As a robot swings, two cable looms in its base turn up from the floor and run back overhead. This part guides that half turn. It hangs under a ring-shaped carrier and travels with it, 84° each way at up to 110°/s.

Datum: the carrier's underside, the upright axis, and a radial line through the part.

- Looms of 24 and 15 mm, side by side at 136 and 115 mm radius. The thick one bends at 80 mm radius.
- Centre of the half turn: 64.5 mm below the underside and 40 mm behind the radial line.
- The carrier's floor is 3 mm thick, with two 4.5 mm holes 47 mm ahead of the line, 108 and 131 mm out. The looms come up through a window in it, from 40 mm behind the line to 30 mm ahead, between 106 and 149.5 mm radius.
- Free space: from 101 to 156 mm radius, and down to 136 mm below the underside.
- The looms must touch no sharp edge. Number needed: 300 a year.

The looms push and pull on this guide at every swing, so it has to hold them inside and outside the bend. I make it a curved duct with 3 mm walls. Its inner face has 67.5 mm radius, 0.5 mm clear of the thick loom, and its outer face 94 mm, which leaves 2 mm there.

The duct bends in one plane while its side walls follow the round base, at 103 and 152.5 mm radius. A mould for that would need several cores. Powder printing in PA12 needs none, and 300 small parts a year suit it. PA12 also takes up little water, so the duct keeps its width. Tumbling takes the sharpness off the edges.

It ends 129 mm below the carrier, 7 mm short of the limit. An 8 mm thick lug at the top takes two M4 screws. Hexagonal pockets, 7.2 mm across flats and open below, keep the nuts from turning while the screws are driven from above.

The part in CadQuery (millimetres):

```python
"""Loop shoe. z = 0 lies on the upright axis, 172 mm below the carrier's underside; x runs out along the radial line, y ahead of it, z up."""

import math
import cadquery as cq

CLEARANCE = {3: 3.4, 4: 4.5, 5: 5.5, 6: 6.6, 8: 9, 10: 11, 14: 15.5, 16: 18}

POWER_LOOM = 24
BASE_FLOOR = 12
TROUGH = (206, 305)
TROUGH_WALL = 3
CHANNEL = (TROUGH[0] + 2 * TROUGH_WALL, TROUGH[1] - 2 * TROUGH_WALL)
LOOP_BEND = 80
LOOP_ROOM = 0.5
LOOP_MID = BASE_FLOOR + TROUGH_WALL + LOOP_ROOM + POWER_LOOM / 2 + LOOP_BEND
SHOE_RADII = (LOOP_BEND - POWER_LOOM / 2 - LOOP_ROOM, LOOP_BEND + POWER_LOOM / 2 + 2)  # inside and outside the half turn
SHOE_BACK = 40
SHOE_LIP = 18
SHOE_FOOT, SHOE_LUG = 43, (57, 8)  # its lower end; reach and thickness of its lug
CARRIER_BOTTOM = LOOP_MID + SHOE_RADII[0] - TROUGH_WALL
SHOE_SPOTS, SHOE_NUT = [(108, 47), (131, 47)], (4, 7, 3.2)  # ISO 4032: thread, flats, height; they sit in pockets of the lug


def half_turn(wall):
    """The way of the looms, with that wall round it."""
    way = (
        cq.Workplane("YZ", origin=(0, -SHOE_BACK, LOOP_MID))
        .circle(SHOE_RADII[1] + wall)
        .circle(SHOE_RADII[0] - wall)
        .extrude(TROUGH[1])
    )
    if wall:
        lug = cq.Workplane(origin=(0, 0, CARRIER_BOTTOM - SHOE_LUG[1])).box(TROUGH[1], *SHOE_LUG, centered=False)
        way = way.union(lug)
    ring = (
        cq.Workplane(origin=(0, 0, SHOE_FOOT))
        .circle(CHANNEL[1] / 2 + wall)
        .circle(CHANNEL[0] / 2 - wall)
        .extrude(CARRIER_BOTTOM - SHOE_FOOT)
    )
    ahead = cq.Workplane(origin=(0, SHOE_LIP - SHOE_BACK, 0)).box(
        TROUGH[1], SHOE_BACK + SHOE_RADII[1], 2 * CARRIER_BOTTOM, centered=False
    )
    return way.intersect(ring).intersect(ahead)


shoe = half_turn(TROUGH_WALL).cut(half_turn(0))

lug_bottom = cq.Workplane(origin=(0, 0, CARRIER_BOTTOM - SHOE_LUG[1]))
screw_holes = lug_bottom.pushPoints(SHOE_SPOTS).circle(CLEARANCE[SHOE_NUT[0]] / 2).extrude(SHOE_LUG[1])
nut_seats = (
    lug_bottom.pushPoints(SHOE_SPOTS)
    .polygon(6, (SHOE_NUT[1] + 0.2) / math.cos(math.radians(30)))
    .extrude(SHOE_NUT[2])
)

result = shoe.cut(screw_holes).cut(nut_seats)
```
